Toughened glass panes in the side walls of a clean bench need a soft edging that holds them in a steel tunnel. One part covers one side of a pane.

- Tunnel: 375 x 375 mm inside, painted steel.
- Pane: 371 x 371 x 4 mm, 1.4 kg, standing upright in the middle of the tunnel, so 2 mm is left between its edge and the steel on every side.
- The pane's faces lie 2 mm and 6 mm behind the wall's surface. The edging must not stand proud of that surface, where it would hinder wiping.
- Four equal parts surround a pane and must meet closely at the corners.
- Glass must touch no metal.
- Exposure: daily wiping with 70% ethanol, 254 nm UV on the chamber side, 10 to 40 °C.
- Quantity: four panes per bench, 6,400 parts a year.

Silicone is soft enough to seat toughened glass and withstands both ethanol and short-wave UV. The section is constant, so the seal is cut from an extruded channel.

**Section.** The channel is 8 mm wide and 7 mm high. Its 2 mm floor fills the gap between glass and steel. The groove is 4 mm wide, the thickness of the pane, and grips it 5 mm deep. A 2 mm lip on each side brings the seal flush with the wall and keeps metal away from the faces of the glass.

**Ends.** Each piece is 375 mm long at its floor and mitred at 45° to 361 mm at its lips. Four equal pieces then close the square without a separate corner part.

**Load.** The lower piece carries 13.5 N over about 371 x 4 mm, or 9 kPa, so the floor hardly compresses.

The pieces are pushed onto the pane first. The framed pane then goes into the tunnel and is bonded with silicone, which also seals the mitres.

The model, in OpenSCAD:

```openscad
// Window seal.

$fn = 96;

WINDOW = 375;
PANE_T = 4;
SEAL_W = 8;
SEAL_H = 7;

eps = 1;

SEAL = [
    [0, -SEAL_W / 2],
    [SEAL_H, -SEAL_W / 2],
    [SEAL_H, -PANE_T / 2],
    [2, -PANE_T / 2],
    [2, PANE_T / 2],
    [SEAL_H, PANE_T / 2],
    [SEAL_H, SEAL_W / 2],
    [0, SEAL_W / 2]
];

// A length of a section in the yz plane, from x = 0; mitres shorten it toward +y.
module bar(length, mitres = [0, 0]) {
    low = -eps;
    high = SEAL_H + eps;

    intersection() {
        translate([-50, 0, 0])
            rotate([90, 0, 90])
                linear_extrude(length + 100)
                    children();

        linear_extrude(SEAL_W + 2 * eps, center = true)
            polygon([
                [low * tan(mitres[0]), low],
                [length - low * tan(mitres[1]), low],
                [length - high * tan(mitres[1]), high],
                [high * tan(mitres[0]), high]
            ]);
    }
}

bar(WINDOW, [45, 45])
    polygon(SEAL);
```
